A linear axis needs one part that holds its screw bearing and centres the motor kit. All positions are from the axis's drive face.
- The bearing is 22 across and 11 wide. It reaches from 2 outside to 9 inside, where its outer ring rests on the cover. It must be clamped with 3.5 kN.
- The cover offers a centring recess 36 H7, 2.3 deep, then an M26 × 1 thread down to 7.5 deep, then a relief 26.3 across down to the bearing's shoulder at 9.
- The motor kit bears on the drive face and centres on a spigot 32 across and 6 long. It grips a 90° vee groove, 29.6 at its root and 2.9 out, and can pull with 2 kN.
- A hub turns inside: 13 across, widening to 16.3 from 7.1 out.
- Belt pull of 180 N acts 14.3 out.
- A tool must reach it from the motor side.
- Dry indoor use; 6,000 a year.

The motor spigot, centring flange and bearing seat must share one axis, so they are turned in one chucking from 6061-T6 bar.

The flange is 35.96 mm across in the 36 mm recess and lies 0.2 mm under the drive face, so the motor kit bears on the cover. A 1 mm shoulder in the bore presses on the bearing's outer ring. The ring ends 0.3 mm short of the cover's shoulder, so the clamp force always goes through the bearing.

The thinnest section in tension is the thread relief, 24.6 mm outside over the 22 mm seat. That is 95 mm², and 3.5 kN gives 37 MPa. Even with all of the motor clamp's 2 kN added it would be 58 MPa.

The 20 mm bore clears the hub's 13 mm neck by 3.5 mm. Four 2.8 mm holes in the outer face take a pin wrench. They are 2.2 mm deep and stop short of the clamping groove's root.

The part in CadQuery (millimetres):

```python
"""Retaining ring. z = 0 is its outer face; the shoulder in its bore presses on the bearing's outer ring."""

import math
import cadquery as cq

EDGE, LEAD_IN = 0.3, 0.4  # chamfers of edges, and of the bearing seat
RING_THREAD = (26, 1)
PILOT_D = 36
FIXED_D = 22
FIXED_W = 11
FIXED_X = -2  # the bearing's outer face, from the drive face; minus is outside
SHOULDER_X = FIXED_X + FIXED_W
THREAD_RELIEF = 1.5
SPIGOT_D, SPIGOT_L = 32, 6  # motor kit interface: centring spigot 32 with a clamping groove of 29.6
GROOVE_D, GROOVE_AT, GROOVE_R = 29.6, 2.9, 0.5  # a vee of 90 degrees with a round root
GROOVE_HALF = (SPIGOT_D - GROOVE_D) / 2 + GROOVE_R * (math.sqrt(2) - 1)
FLANGE_SUNK, FLANGE_T, FLANGE_PLAY = 0.2, 1.8, 0.04  # the flange lies under the drive face, on which the motor kit bears
RING_BORE, RING_PCD, RING_HOLE, RING_HOLE_DEPTH = 20, 25, 2.8, 2.2
RING_NECK_D, RING_GAP = 24.6, 0.3  # the gap lets the ring seat on the bearing, never on the cover
RING_L = SPIGOT_L + SHOULDER_X - RING_GAP
FLANGE_AT = SPIGOT_L + FLANGE_SUNK

spigot, flange, neck, major = SPIGOT_D / 2, (PILOT_D - FLANGE_PLAY) / 2, RING_NECK_D / 2, RING_THREAD[0] / 2
groove, back, shoulder = GROOVE_AT - SPIGOT_L, -FLANGE_AT - FLANGE_T, -SPIGOT_L - FIXED_X
root = GROOVE_R / math.sqrt(2)  # half the width of the groove's round root
root_x = spigot - GROOVE_HALF + root

ring = (
    cq.Workplane("XZ")
    .moveTo(RING_BORE / 2, 0)
    .lineTo(spigot - EDGE, 0)
    .lineTo(spigot, -EDGE)
    .lineTo(spigot, groove + GROOVE_HALF)
    .lineTo(root_x, groove + root)
    .threePointArc((GROOVE_D / 2, groove), (root_x, groove - root))
    .lineTo(spigot, groove - GROOVE_HALF)
    .lineTo(spigot, -FLANGE_AT)
    .lineTo(flange, -FLANGE_AT)
    .lineTo(flange, back + EDGE)
    .lineTo(flange - EDGE, back)
    .lineTo(neck, back)
    .lineTo(neck, back - THREAD_RELIEF)
    .lineTo(major, back - THREAD_RELIEF)
    .lineTo(major, major - neck - RING_L)
    .lineTo(neck, -RING_L)
    .lineTo(FIXED_D / 2 + LEAD_IN, -RING_L)
    .lineTo(FIXED_D / 2, LEAD_IN - RING_L)
    .lineTo(FIXED_D / 2, shoulder)  # bearing seat, H7
    .lineTo(RING_BORE / 2, shoulder)
    .close()
    .revolve(360, (0, 0, 0), (0, 1, 0))
)
pin_holes = (  # for a pin wrench
    cq.Workplane("XY")
    .polarArray(RING_PCD / 2, 0, 360, 4)
    .circle(RING_HOLE / 2)
    .extrude(-RING_HOLE_DEPTH)
)

result = ring.cut(pin_holes)
```
